- Carries the roller that tensions the elbow's drive belt, inside a robot's upper arm.
- Two side plates stand 76 mm apart. Each has a slot 5.5 mm wide that lets the axle move 6 mm across the belt; it is then locked from outside.
- The roller has a 10 mm bore and measures 15 mm over its inner rings. It must run midway between the plates, within 0.5 mm.
- A loose sleeve, 10.1 mm bore, 14 mm outside and 30.5 mm long, fills the space between the roller and the right plate.
- Load: the belt may pull 780 N and bends 36° round the roller, so 2 × 780 × sin 18° ≈ 480 N across the middle.
- Other belts pass 10 mm from the axle's centre line at the nearest.
- Assembled from the right, with the left plate already in place.
- 120 a year.

The axle has to set the roller's place as well as carry it, so I give it one shoulder. From the left plate it is 14 mm thick for 30.5 mm, and the roller seats against that step. The rest is 9.98 mm, a sliding fit for roller and sleeve from the open side.

Overall it is 75.8 mm long, 0.2 mm less than the gap. The right plate therefore clamps the sleeve and the roller's inner rings, and not the axle's end. Both ends are tapped M5, 12 mm deep, for the screws through the slots.

As a plain beam, 480 N over 76 mm gives 9.1 N m in the middle. In the 9.98 mm section that is 93 MPa, which 303 stainless bears well. It is turned from bar. At 14 mm its thickest part stays 3 mm clear of the passing belts.

The model, in build123d:

```python
"""Roller axle. Carries the elbow belt's roller between both plates; the right plate clamps it through the sleeve."""

from build123d import *

PITCH = {2: 0.4, 2.5: 0.45, 3: 0.5, 4: 0.7, 5: 0.8, 6: 1, 8: 1.25}
LEAD_IN = 0.3
SLIP = 0.02
UPPER_IN = 38
LARGE_ROLLER = (50, 14)
ROLLER_BORE = 10
AXLE_D = 14
FLIP = Rot(180, 0, 0)


def half_section(*points, lead=0):
    """The half section of a round piece, from (diameter, z) corners; outside corners get a lead-in."""
    corners = [Vector(d / 2, 0, z) for d, z in points]
    turn = sum(a.cross(b).Y for a, b in zip(corners, corners[1:] + corners[:1]))
    outline = []
    for a, b, c in zip(corners[-1:] + corners[:-1], corners, corners[1:] + corners[:1]):
        back, on = a - b, c - b
        if lead and b.X > 0 and abs(back.dot(on)) < 1e-6 and on.cross(back).Y * turn > 0 and min(back.length, on.length) > 2.5 * lead:
            outline += [b + back.normalized() * lead, b + on.normalized() * lead]
        else:
            outline.append(b)
    return Face(Wire.make_polygon(outline))


def sink(*points):
    """Cuts a round hollow of that half section at each of the current places."""
    add(Solid.revolve(half_section(*points), 360, Axis.Z), mode=Mode.SUBTRACT)


def tapped(d, depth, above=0, run_out=3):
    """A blind thread, with the tap drill's point and its hole, so many pitches deeper."""
    core, floor = round(d - PITCH[d] + 0.001, 1 if d > 2.5 else 2), depth + run_out * PITCH[d]
    sink((0, above), (d, above), (d, -depth), (core, -depth), (core, -floor), (0, -floor - 0.3 * core))


ROLLER_HALF = LARGE_ROLLER[1] / 2 + 0.5

end, spigot = 0.2 - UPPER_IN, ROLLER_BORE - SLIP
with BuildPart() as axle:
    revolve(half_section((0, end), (spigot, end), (spigot, ROLLER_HALF), (AXLE_D, ROLLER_HALF), (AXLE_D, UPPER_IN), (0, UPPER_IN), lead=LEAD_IN), Axis.Z)
    with Locations(Pos(0, 0, UPPER_IN), Pos(0, 0, end) * FLIP):
        tapped(5, 12)

result = axle.part
```
